- Seats one Uno-type controller on the plywood base of a desk robot.
- Datum: the board's corner at the power jack, x along the 68.6 mm side, y along the 53.3 mm side.
- Board: 1.6 mm thick, with 3.2 mm holes at (14, 2.5), (66, 7.6), (66, 35.5) and (15.2, 50.8). Soldered pins stand out 2 mm below it.
- A socket strip on top starts at x = 17.5, in line with the last hole.
- Board screws: 2.9 x 8 mm, thread-forming, heads 5.5 mm across.
- Base: flat, with pilots for countersunk 3 mm wood screws at (17, 26.65) and (59, 26.65).
- Neighbours leave 27.7 mm on either side of the board's midline in y, and a breadboard on the base starts at x = 70.5.
- Load: USB and jumper plugs pushed in and pulled out by hand.
- Two a year.

The hole at (15.2, 50.8) can't take a screw: the socket strip starts 2.3 mm from its centre, and the screw's head needs 2.75. So three bosses have pilot holes, and the fourth has a 2.8 mm peg, 2.5 high, that locates the board and stands 0.9 mm above it.

The peg's boss is 4.6 mm across, where the other three are 6.4, because the strip's end pin is close by, at x = 18.8. The solder round the pin, about 1.8 mm across, begins at 17.9; a 6.4 mm boss would reach x = 18.4, and the board couldn't lie flat. At 4.6 mm the boss ends at x = 17.5, 0.4 mm short of the solder, and the peg's play takes up no more than 0.2 of that.

The bosses are 4.5 mm high, which keeps the 2 mm pin tails 2.5 mm off the plate. With the 3 mm plate below, they give the 8 mm screws enough depth.

The plate is 63 x 55 mm, just wide enough to carry the outer bosses and still inside the neighbours' limits. Its middle is cut out to save plastic and printing time. The wood screws are countersunk, so no head comes near the pins. It prints flat in PLA with the bosses up, and six perimeters make the bosses solid round the threads.

The model, in CadQuery:

```python
"""Controller tray."""

import cadquery as cq

CLEAR_3 = 3.4
SINK_3 = 6.2
PILOT = {1.7: 1.4, 2.2: 1.8, 2.9: 2.3}  # by the size of the thread-forming screw
LEAD_IN = 0.4
PLATE = 3
PLATE_R = 3
RIM = 7
BOSS_H = 4.5
BOSS_D = 6.4
PEG_D, PEG_H = 2.8, 2.5
PEG_BOSS_D = 4.6  # clears the solder round the socket strip's end pin
UNO_W = 53.3
UNO_SCREWS, UNO_PEG = [(14, 2.5), (66, 7.6), (66, 35.5)], (15.2, 50.8)
TRAY_MID, TRAY_L, TRAY_W, TRAY_SCREW_PITCH = 38, 63, 55, 42
SIDES = (-1, 1)
TRAY_SCREWS = [(TRAY_MID + way * TRAY_SCREW_PITCH / 2, UNO_W / 2) for way in SIDES]


def pilot_hole(points, screw, depth=None):
    """For a thread-forming screw, with a lead-in."""
    return points.cskHole(PILOT[screw], PILOT[screw] + 2 * 0.3, 90, depth)


def uno_seats(screws, pegs, height):
    """Bosses for controllers on a plate: three take screws, the fourth has a peg that locates the board."""
    bosses = (
        cq.Workplane("XY", origin=(0, 0, PLATE))
        .pushPoints(screws)
        .circle(BOSS_D / 2)
        .extrude(height)
        .pushPoints(pegs)
        .circle(PEG_BOSS_D / 2)
        .extrude(height)
    )
    tips = (
        cq.Workplane("XY", origin=(0, 0, PLATE + height))
        .pushPoints(pegs)
        .circle(PEG_D / 2)
        .extrude(PEG_H)
        .faces(">Z")
        .edges()
        .chamfer(LEAD_IN)
    )
    return bosses.union(tips)


tray = (
    cq.Workplane("XY", origin=(TRAY_MID, UNO_W / 2, 0))
    .rect(TRAY_L, TRAY_W)
    .rect(TRAY_SCREW_PITCH - 2 * RIM, TRAY_W - 2 * RIM)
    .extrude(PLATE)
    .edges("|Z")
    .fillet(PLATE_R)
    .union(uno_seats(UNO_SCREWS, [UNO_PEG], BOSS_H))
)
boss_tops = cq.Workplane("XY", origin=(0, 0, PLATE + BOSS_H))
tray = pilot_hole(tray.copyWorkplane(boss_tops).pushPoints(UNO_SCREWS), 2.9)
plate_top = cq.Workplane("XY", origin=(0, 0, PLATE))
tray = tray.copyWorkplane(plate_top).pushPoints(TRAY_SCREWS).cskHole(CLEAR_3, SINK_3, 90)

result = tray
```
